In a clamp that locks by a preloaded linkage, each of two steel eyes needs a bearing for its pin. Any wear there slackens the lock.

- Eye: 32.00 mm bore, 16 mm wide, in unhardened alloy steel with a 6 mm wall.
- Pin: 25.00 mm, hardened and ground. It swings up to 77° and back each cycle, and needs 0.05 mm of play once everything is fitted.
- Links run 0.2 mm off both faces of the eye.
- Load across the pin: 10.8 kN each time the clamp locks, 25 kN in a jam.
- Life: one million cycles. Grease goes in at assembly, and nobody can reach the place later.
- Number: 600 a year, two in each clamp.

Wear matters more than anything else here, so I take bearing steel 100Cr6, turned, hardened and ground, rather than bronze. It runs on a pin as hard as itself, with grease between them.

Since there is no regreasing, a groove 3 mm wide and about 1 mm deep runs round the middle of the bore as a store. It leaves 13 mm of bearing width: 10,800 / (25 x 13) = 33 MPa locked, and 77 MPa in a jam.

The outside is 32.06 mm, a 0.06 mm press in the eye. Pressing closes the bore by about 0.03 mm, so I grind it to 25.08 mm to end at 25.05. The length is the eye's own 16 mm, so no end can touch a link. Both outer ends taper over 1.5 mm, and the bush can go in either way round.

CAD program (FreeCAD, mm):

```python
"""Link bush."""

import FreeCAD as App
import Part
from FreeCAD import Vector

run = 0.05
tight = 0.06
close_in = 0.03  # what a bush's bore loses when it is pressed in
bush_play = run + close_in
pin_d = 25
bush_d = 32
tongue_t = 16

bore_r = (pin_d + bush_play) / 2
outer_r = (bush_d + tight) / 2
end_r = (bush_d - 1) / 2

profile = Part.makePolygon([
    Vector(bore_r, 0, -tongue_t / 2),
    Vector(end_r, 0, -tongue_t / 2),
    Vector(outer_r, 0, 1.5 - tongue_t / 2),
    Vector(outer_r, 0, tongue_t / 2 - 1.5),
    Vector(end_r, 0, tongue_t / 2),
    Vector(bore_r, 0, tongue_t / 2),
    Vector(bore_r, 0, -tongue_t / 2),
])
bush = Part.Face(profile).revolve(Vector(0, 0, 0), Vector(0, 0, 1), 360)

grease_groove = [
    Part.makeCylinder((pin_d + 2) / 2, 1.5),
    Part.makeCylinder((pin_d + 2) / 2, 1.5, Vector(0, 0, 0), Vector(0, 0, -1)),
]

result = bush.cut(grease_groove)
Part.show(result)
```
